Stray chips must stay out of a ball screw nut and its grease must stay in, and this ring does that at each end of the nut, so 60,000 are needed a year. It sits on the floor of a recess 22.5 mm across and 5 mm deep, with a 0.4 mm radius in the corner, and ends flush with the nut; an M3 cup point screw presses on its rim 2 mm above that floor, at whatever angle the ring ends up. Through it turns a right-hand screw of 16 mm outside diameter and 5 mm lead, whose groove fits 3.175 mm balls on a 16.6 mm circle, at up to 2,500 rpm and from -10 to 70 C, and it should add no drag.

No drag means no contact, so the ring follows the screw at a distance. Its bore clears the crest by 0.25 mm when centred, and a helical lip stands in the groove with the same gap. The set screw pushes the ring about 0.08 mm aside, against the far wall of the recess, so the gap at the crest runs from 0.17 to 0.33 mm. That should hold back chips larger than 0.33 mm, though not fine dust.

Acetal slides well if the screw does touch, and it takes up little moisture. The ring is injection moulded. The lip runs 0.88 of a turn and out through the outer face, so the two mould halves part along its crest and nothing has to unscrew. It ends blunt, short of a feather edge.

The rim is plain, because the lip's angle is set by winding the ring in along a screw; the set screw then bites wherever it lands. Winding alone can leave the lip against a flank of the groove, where it would drag. The gap lets the ring turn about 18 degrees either way from the middle (0.25 / 5 x 360), so it must be set midway between the two points where the lip touches before it is locked. It measures 22.3 mm across and widens slightly toward the outer face, with 0.5 degree of draft, which still leaves room to swell when warm. A 0.4 mm chamfer clears the recess's corner radius.

CAD program (CadQuery, mm):

```python
"""Wiper. A ring with a helical lip, which follows the screw's groove and runs out in the outer face."""

import cadquery as cq

SCREW_D, LEAD = 16, 5
BALL_D, BALL_CIRCLE = 3.175, 16.6
LENGTH = 42
RECESS_D = 22.5
RECESS_DEPTH = 5
PORT_ANGLE = 112.5
WINDOW_Z = 24
CIRCUITS = 3
DRAFT = 0.5
WIPER_D = RECESS_D - 0.25
WIPER_CHAMFER = 0.4  # clears the corner of the recess
WIPER_GAP, LIP_START = 0.25, 1.6  # gap to the screw, and where the lip begins
LIP_TURNS = 0.88  # the lip ends blunt, short of a feather edge
PITCH_R = BALL_CIRCLE / 2
NOSE_FLOOR = LENGTH - RECESS_DEPTH
WINDOWS = [(PORT_ANGLE + (k - 1) * 360 / CIRCUITS, WINDOW_Z + k * LEAD * (1 + 1 / CIRCUITS)) for k in (-1, 0, 1)]


def raceway_angle(z):
    """The angle at which the nut's raceway passes height z, measured from the nut's flanged end. Each window, a hole in the nut for a ball return, is centred on the ridge between two turns."""
    return (WINDOWS[1][0] + 360 * (z - WINDOW_Z + LEAD / 2) / LEAD) % 360


LIP_ANGLE = raceway_angle(NOSE_FLOOR + LIP_START)


def coil(radius, z, turns=1):
    """A length of the screw's helix from height z, with a round section of the given radius."""
    helix = cq.Wire.makeHelix(LEAD, turns * LEAD, PITCH_R, center=cq.Vector(0, 0, z))
    return cq.Workplane("XZ").center(PITCH_R, z).circle(radius).sweep(helix, isFrenet=True)


lip = coil(BALL_D / 2 - WIPER_GAP, LIP_START, LIP_TURNS).rotate((0, 0, 0), (0, 0, 1), LIP_ANGLE)
above = cq.Workplane("XY", origin=(0, 0, RECESS_DEPTH)).circle(RECESS_D).extrude(LEAD)

result = (
    cq.Workplane("XY")
    .circle(WIPER_D / 2)
    .extrude(RECESS_DEPTH, taper=-DRAFT)
    .faces("<Z")
    .edges()
    .chamfer(WIPER_CHAMFER)
    .faces(">Z")
    .workplane()
    .hole(SCREW_D + 2 * WIPER_GAP)
    .union(lip)
    .cut(above)
)
```
